Each of the last three axes of a robot arm has a 100 W servo motor, and this part, 1,200 a year, holds its stator and front bearing in line. From the front mounting face backward, it takes a 6 × 15 × 5 bearing starting at 1 mm and a 34 mm stator that begins at 8 mm, and it ends at 41 mm, where a 44 mm brake and an end shield follow, held by three M2.5 screws on a 39 mm circle that reach 5 mm in. In front it meets a 3 mm plate with a 20 mm centring hole and four M3 screws on a 28 mm circle; a 12.3 × 5.7 mm socket looks out sideways at the stator's rear, heat must leave through the front, and one of the three motors slides through a 45 mm bore.

Stator and bearing must share one centre line, so both seats are bored from the rear in one setting, in a piece turned from 6061-T6 bar. Aluminium also leads the stator's heat to the mounting plate.

The outside is 44 mm, flush with the brake and 1 mm under the bore that it has to pass. The stator is bonded in with 0.04 mm of play and rests against a small step. That leaves a wall of 5 mm, with the three M2.5 threads in its middle and 1.2 mm of metal on either side of them.

The front wall is 7 mm thick. The 15 mm bearing is pressed in against a lip, and the four M3 threads go right through. A spigot of 20 mm, 2 mm long, centres the motor without standing out of the 3 mm plate.

A notch 15.3 mm wide and 9.2 mm deep in the rear edge frees the socket.

The model, in build123d:

```python
"""Wrist motor housing."""

import math
from collections import namedtuple
from types import SimpleNamespace as Sizes
from build123d import *

LEAD_IN = 0.4
PITCH = {2: 0.4, 2.5: 0.45, 3: 0.5, 4: 0.7, 5: 0.8, 6: 1, 10: 1, 16: 1.5}
SLIP = 0.02
GLUE_GAP = 0.04
RING_FIT = 0.01
SEAL_LEAD = 1


def polar(radius, angle, centre=(0, 0)):
    return centre[0] + radius * math.cos(math.radians(angle)), centre[1] + radius * math.sin(math.radians(angle))


def circle(diameter, count, start=0, centre=(0, 0)):
    return [polar(diameter / 2, start + 360 * k / count, centre) for k in range(count)]


MOTOR_100 = Sizes(od=44, front=7, length=41, stator=34, rotor=18, stack=26, hub=8, shaft=6, bearing=(6, 15, 5), lip=1,
                  brake=14, shield=11, tie_m=2.5, tie_pcd=39, tie="Screw M2.5x30", pilot=20, pcd=28, m=3, plate_r=30,
                  face_screw="Button screw M3x8", washer=(3.2, 9, 0.8), end_screw="Button screw M3x8", plug="JST XH 4", socket=(12.3, 5.7, 5))
AXES = {"X": ((1, 0, 0), (0, 1, 0), (0, 0, 1)), "Y": ((0, 1, 0), (1, 0, 0), (0, 0, 1)), "Z": ((0, 0, 1), (1, 0, 0), (0, 1, 0))}
ON_END = (Align.CENTER, Align.CENTER, Align.MIN)


def spot(up, point=(0, 0), level=0):
    """The place at a point of the face that looks toward up, level out from the origin."""
    normal, u, v = map(Vector, AXES[up[1]])
    normal *= int(up[0] + "1")
    return Plane(u * point[0] + v * point[1] + normal * level, x_dir=u, z_dir=normal).location


def rods(up, points, diameter, low, high, mode=Mode.ADD):
    """Round bosses or holes between two levels."""
    with Locations(*[spot(up, point, low) for point in points]):
        Cylinder(diameter / 2, high - low, align=ON_END, mode=mode)


def beyond(up, level, mode=Mode.SUBTRACT):
    """All that lies past a plane."""
    with Locations(spot(up, level=level)):
        Box(1000, 1000, 500, align=ON_END, mode=mode)


Cut = namedtuple("Cut", "name kind up at d top bottom")


def tapped(name, up, at, size, top, deep):
    return Cut(name, "tap", up, at, size, top, top - deep)


def tapped_through(name, up, at, size, top, bottom):
    return Cut(name, "tap", up, at, size, top, bottom - 2.5 * PITCH[size])


def machine(cuts):
    """Cuts faces, pockets, bores and holes into the part that is being built."""
    for _, kind, up, at, d, top, bottom in cuts:
        if kind in ("face", "pocket"):
            (u0, v0), (u1, v1) = at
            with BuildSketch(spot(up, ((u0 + u1) / 2, (v0 + v1) / 2), bottom)) as area:
                RectangleRounded(u1 - u0, v1 - v0, d / 2) if d else Rectangle(u1 - u0, v1 - v0)
            extrude(area.sketch, top - bottom, mode=Mode.SUBTRACT)
        elif kind == "spigot":
            with BuildSketch(spot(up, at[0], bottom)) as area:
                Circle(d[1] / 2)
                Circle(d[0] / 2, mode=Mode.SUBTRACT)
            extrude(area.sketch, top - bottom, mode=Mode.SUBTRACT)
            end = Plane(spot(up, at[0], top))
            with BuildSketch(Plane(end.origin, end.x_dir, -end.y_dir)) as corner:
                Polygon((d[0] / 2 - SEAL_LEAD, 0), (d[0] / 2 + 1, -SEAL_LEAD - 1), (d[0] / 2 + 1, 0), align=None)
            revolve(corner.sketch, Axis(end.origin, end.z_dir), mode=Mode.SUBTRACT)
        elif kind == "track":
            with BuildSketch(spot(up, at[0], bottom)) as area:
                Circle(d[0] + d[1] / 2)
                Circle(d[0] - d[1] / 2, mode=Mode.SUBTRACT)
            extrude(area.sketch, top - bottom, mode=Mode.SUBTRACT)
        elif kind == "arc":
            with BuildSketch(spot(up, level=bottom)) as area:
                SlotArc(Edge.make_three_point_arc(*at), d)
            extrude(area.sketch, top - bottom, mode=Mode.SUBTRACT)
        elif kind == "land":
            with BuildPart() as waste:
                beyond(up, bottom, Mode.ADD)
                rods(up, at, d[0], bottom, top, Mode.SUBTRACT)
            add(waste.part, mode=Mode.SUBTRACT)
        elif kind == "notch":
            with BuildSketch(Plane(spot(up, level=bottom))) as area:
                for start, end in zip(at[::2], at[1::2]):
                    start, end = ((spot(up).inverse() * spot(up, p)).position for p in (start, end))
                    SlotCenterPoint((start + end) / 2, end, d)
            extrude(area.sketch, top - bottom, mode=Mode.SUBTRACT)
        elif kind == "tap":
            rods(up, at, d, bottom, top, Mode.SUBTRACT)
            rods(up, at, d - PITCH[d], bottom - 2 * PITCH[d], top, Mode.SUBTRACT)
        else:
            rods(up, at, d[1] if kind == "back face" else d, bottom, top, Mode.SUBTRACT)
            if kind in ("seat", "far seat") and top - bottom > 1.5:
                with Locations(spot(up, at[0], top - LEAD_IN)):
                    Cone(d / 2, d / 2 + LEAD_IN, LEAD_IN, align=ON_END, mode=Mode.SUBTRACT)


def steps(start, *lengths, inside=False):
    """The (radius, z) line of a row of (diameter, end) steps, with a lead-in on every corner that stands out."""
    way, line = 1 if inside else -1, []
    for k, (d, end) in enumerate(lengths):
        before, after = (way * (lengths[j][0] - d) / 2 if 0 <= j < len(lengths) else 1 for j in (k - 1, k + 1))
        first, last = (min(LEAD_IN, step / 4 + 0.15, (end - start) / 3) if step > 0.3 and d else 0 for step in (before, after))
        ramp = 1 if abs(before) < 0.1 else 0  # a change of fit is a short taper
        line += [(d / 2 + way * first, start), (d / 2, start + first)] if first else [(d / 2, start + ramp)]
        line += [(d / 2, end - last), (d / 2 + way * last, end)] if last else [(d / 2, end)]
        start = end
    return line


def turned(start, outside, inside=(), cuts=(), grooves=()):
    """A lathe part about z: its outer and inner steps, what is milled or drilled afterwards, and grooves as (root, width, place)."""
    return Sizes(outside=steps(start, *outside), inside=steps(start, *(inside or [(0, outside[-1][1])]), inside=True), cuts=list(cuts), grooves=grooves, bell=0)


def tie_screws(m):
    return circle(m.tie_pcd, 3, 60)


def housing_cuts(m):
    wide = m.socket[0] / 2 + 1.5
    return [tapped("tie screw threads", "-Z", tie_screws(m), m.tie_m, m.length, 9),
            Cut("socket notch", "pocket", "-Z", [(m.stator / 2 - 6, -wide), (m.od / 2 + 4, wide)], 5.5, m.length, m.length - m.socket[1] - 3.5)]


def motor_housing(m):
    bore, outside, _ = m.bearing
    return turned(-m.length, [(m.od, 0), (m.pilot - SLIP, 2)],
                  [(m.stator + GLUE_GAP, -m.front - 1), (m.stator - 2, -m.front), (outside - RING_FIT, -m.lip), (outside - 3, 2)],
                  housing_cuts(m) + [tapped_through("face threads", "+Z", circle(m.pcd, 4, 45), m.m, 0, -m.front)])


shape = motor_housing(MOTOR_100)

with BuildPart() as part:
    with BuildSketch(Plane.XZ):
        if shape.bell:
            with BuildLine():
                Polyline(*shape.inside[-2::-1], *shape.outside, shape.inside[-1])
                RadiusArc(*shape.inside[-2:], shape.bell)
            make_face()
        else:
            Polygon(*shape.outside, *shape.inside[::-1], align=None)
        for root, wide, z in shape.grooves:
            with Locations((root / 2, z)):
                Rectangle(root, wide, align=(Align.MIN, Align.CENTER), mode=Mode.SUBTRACT)
    revolve(axis=Axis.Z)
    machine(shape.cuts)

result = part.part
```
